Ring round the impeller of a pool robot's upright pump. Datum: pump axis, top face of the motor's lid; up is positive, mm.
- Impeller: radius 35.5, blades from +29 to +38. Water comes in from all sides below it and leaves upward.
- Lid: three bosses at radius 48, at 0°, 120° and 240°, tops at +12, for 4.2 × 13 screws driven from above. Ribs 2.4 wide and about 8 high cross radius 39 at 0, 60, 120, 165, 210, 240 and 330°.
- Manifold above: rests at +48. Its socket, 78 across, slips over the ring from +43 up, and a 9.6 mm peg at radius 48, 0°, reaches down to +38 to set its angle.
- A 12 mm test finger from the side must not touch the impeller.
- Clean pool water, no sunlight. 30,000 a year.

With no sun on it, ABS will do, and one moulding can be duct, stand and finger guard together.

The bore widens downward from 36.5 to 36.9 mm in radius, for draft, and flares at the mouth. Beside the blades that leaves 1.2 to 1.3 mm: small enough to limit leakage, and enough for moulding errors and a little run-out. The top is a slight taper, on which the manifold's socket is pushed tight.

Three hollow legs stand on the lid's bosses. The screws go down inside them and clamp a 2.5 mm foot, and the open top of the leg at 0° receives the manifold's peg.

Twenty-four bars hang from the ring to 0.5 mm above the lid. Their gaps are 6.9 mm at the top and 8.2 mm at the bottom, so a 12 mm finger stays out while water passes all round. The bars start at 7.5° and stand 15° apart, so each of the lid's ribs runs through the middle of a gap.

CAD program (CadQuery, mm):

```python
"""Shroud. The origin lies on the pump's axis, 134 mm below the top face of the motor's lid; z points up."""

import cadquery as cq

MID = (4.2, 13, 3.5, 4.7, 8)
CLEAR = 3
WALL = 2.5
CASE_WALL = 3
CASE_Z = 131
MANIFOLD_Z = 182

LID_TOP = CASE_Z + CASE_WALL
LEG_REACH = 48
LEG_Z = 146
IMPELLER_R = 35.5
SHROUD_R, SHROUD_Z, GUARD_BARS = IMPELLER_R + 1, 156, 24

top, deck = MANIFOLD_Z, MANIFOLD_Z - 6
down = cq.Plane(origin=(0, 0, deck), xDir=(1, 0, 0), normal=(0, 0, -1))


def arm(reach, start, width, thickness, draft=1):
    """A round-ended lug from the radius start out to a point."""
    r = width / 2 - 0.3
    end = reach + width / 2
    return (
        cq.Workplane(down)
        .moveTo(start, -width / 2)
        .lineTo(end - r, -width / 2)
        .tangentArcPoint((end, -width / 2 + r), relative=False)
        .lineTo(end, width / 2 - r)
        .tangentArcPoint((end - r, width / 2), relative=False)
        .lineTo(start, width / 2)
        .close()
        .extrude(thickness, taper=draft)
    )


shroud = (
    cq.Workplane("XZ")
    .polyline([
        (SHROUD_R + 1.4, SHROUD_Z),
        (SHROUD_R + 2.6, SHROUD_Z),
        (SHROUD_R + 2.95, deck),
        (SHROUD_R + 2.6, deck),
        (SHROUD_R + 2.5, top - 0.6),
        (SHROUD_R + 1.9, top),
        (SHROUD_R, top),
        (SHROUD_R + 0.4, SHROUD_Z + 3),
    ])
    .close()
    .revolve(360, (0, 0, 0), (0, 1, 0))
)

lug = arm(LEG_REACH, SHROUD_R + 1.5, 15, WALL)
for angle in (0, 120, 240):
    shroud = shroud.union(lug.rotate((0, 0, 0), (0, 0, 1), angle))

legs = (
    cq.Workplane(down)
    .polarArray(LEG_REACH, 0, 360, 3)
    .circle(14 / 2)
    .extrude(deck - LEG_Z, taper=1)
)

# keep fingers from the impeller
bars = (
    cq.Workplane(down)
    .polarArray(SHROUD_R + 2.65, 180 / GUARD_BARS, 360, GUARD_BARS)
    .rect(2.9, 3)
    .extrude(deck - (LID_TOP + 0.5), taper=0.8)
)

bores = (
    cq.Workplane(down)
    .polarArray(LEG_REACH, 0, 360, 3)
    .circle(10.4 / 2)
    .extrude(deck - (LEG_Z + WALL), taper=1)
)

screw_holes = (
    cq.Workplane("XY", origin=(0, 0, LEG_Z - 1))
    .polarArray(LEG_REACH, 0, 360, 3)
    .circle(MID[CLEAR] / 2)
    .extrude(5)
)

result = shroud.union(legs).union(bars).cut(bores).cut(screw_holes)
```
